A thin sheet cover closes the front of a machine's side frame and carries an emergency stop button. When someone hits the button, the cover must not cave in.

- Datum: the front face of an upright steel post, 80 wide with a flat of 60.
- The cover's inner face is parallel to it, 253 mm ahead.
- One M5 screw from outside fixes the cover, on the post's centreline. Nobody can hold a nut behind it.
- The button sits 65 mm to the side of that screw and 65 below.
- A blow pushes the cover straight back with 300 N at the screw. The cover's rear edge is screwed to the post elsewhere.
- The part may be welded to the post and painted with it. Rain and dust get in.
- Two per machine, 50 a year.

What's needed is a strut from post to cover with a threaded face at its end. One strip of 5 mm S235, laser-cut and folded once, gives both.

The long leg is 50 wide, so it lands on the post's 60 mm flat with room for weld on each side. It reaches 253 mm to the back of the cover. The end is turned up into a flange 39 high overall, and its M5 thread has 5 mm of metal, one screw diameter. The screw therefore goes in from outside without a nut.

The push runs along the leg, but 22.5 mm above its middle. That bends it with 300 x 22.5 = 6.75 N m. Its section has 50 x 5² / 6 = 208 mm³, so the stress is 32 MPa. The inner bend radius is 6, a little over the thickness.

The part in CadQuery (millimetres):

```python
"""Nose stay."""

import cadquery as cq

FRONT_Y = 1120
SKIN_T = 2
NOSE_Y = 1375
SHELF_T = 5
NOSE_REACH = NOSE_Y - SKIN_T - FRONT_Y

reach = NOSE_REACH
radius = 6

result = (
    cq.Workplane("YZ")
    .polyline([
        (0, -20),
        (reach - SHELF_T, -20),
        (reach - SHELF_T, 14),
        (reach, 14),
        (reach, -20 - SHELF_T),
        (0, -20 - SHELF_T),
    ])
    .close()
    .extrude(25, both=True)
    .edges(">Y and <Z")
    .fillet(radius + SHELF_T)
    .edges(cq.selectors.NearestToPointSelector((0, reach - SHELF_T, -20)))
    .fillet(radius)
    .faces(">Y")
    .workplane(origin=(0, reach, 0))
    .hole(5, 10)
)
```
